In each screw terminal of our control transformer, a moving part has to lift the wire and squeeze it against a fixed current bar.

Heights count from the bar's underside, on the screw's axis. The bar is 3 mm wide and 1 mm thick. An M3 x 0.5 screw stands on top of it, with the underside of its head 9 mm up. Turning the screw must lift your part by 4.2 mm.

The plastic pocket is 6.5 mm wide and at least 5.1 mm long along the wire, and runs from 7.8 mm below to 9 mm above. Wire of 0.75 to 4 mm² enters through a throat 3.3 mm wide, from 4.2 to 0.7 mm below. No wire may slip in underneath when the part is raised.

The screw is tightened to 0.5 N m: about 0.5/(0.2 x 0.003) = 830 N. We need 200,000 a year.

A closed frame round the bar keeps the clamping force in metal: the screw pushes on the bar, and the frame pulls the wire up from below.

The window is 3.3 mm wide, to match the throat and pass the 3 mm bar. Its height is 4.2 mm of travel, 1 mm of bar and 0.2 mm of play: 5.4 mm. At 6.3 mm wide, the frame can't turn in its pocket, so the thread lifts it. That leaves side walls of 1.5 mm, which carry 830/(2 x 1.5 x 5) = 55 MPa.

The roof is 3 mm thick, six pitches of thread.  The floor is 3.6 mm deep so that it shuts the throat as it rises. At most 0.6 mm stays open beneath it, and a 0.75 mm² wire is about 1 mm across.

The section is constant along the wire, so at 200,000 a year it is pressed and sintered from steel, then tapped, hardened and zinc-plated.

The part in build123d (millimetres):

```python
"""Clamp cage. A closed frame, tapped through its roof.

Z counts from the cage's underside, 7.8 mm below the bar's underside when the cage is fully lowered.
"""

from build123d import *

BAR_T = 1
BAR_PLAY = 0.1
CAGE_W, CAGE_L, CAGE_R, CAGE_ROOF = 6.3, 5, 0.8, 3
CAGE_FLOOR = 3.6
WIRE_W = 3.3
WIRE_R = 0.15
OPENING = 4.2
WINDOW = OPENING + BAR_T + 2 * BAR_PLAY
CAGE_H = CAGE_FLOOR + WINDOW + CAGE_ROOF
SCREW_D = 3
UP = (Align.CENTER, Align.MIN)

with BuildPart() as part:
    with BuildSketch(Plane.XZ):
        RectangleRounded(CAGE_W, CAGE_H, CAGE_R, align=UP)
        with Locations((0, CAGE_FLOOR)):
            RectangleRounded(WIRE_W, WINDOW, WIRE_R, align=UP, mode=Mode.SUBTRACT)
    extrude(amount=CAGE_L / 2, both=True)
    with Locations((0, 0, CAGE_H)):
        Hole(SCREW_D / 2, CAGE_ROOF + BAR_T)

result = part.part
```
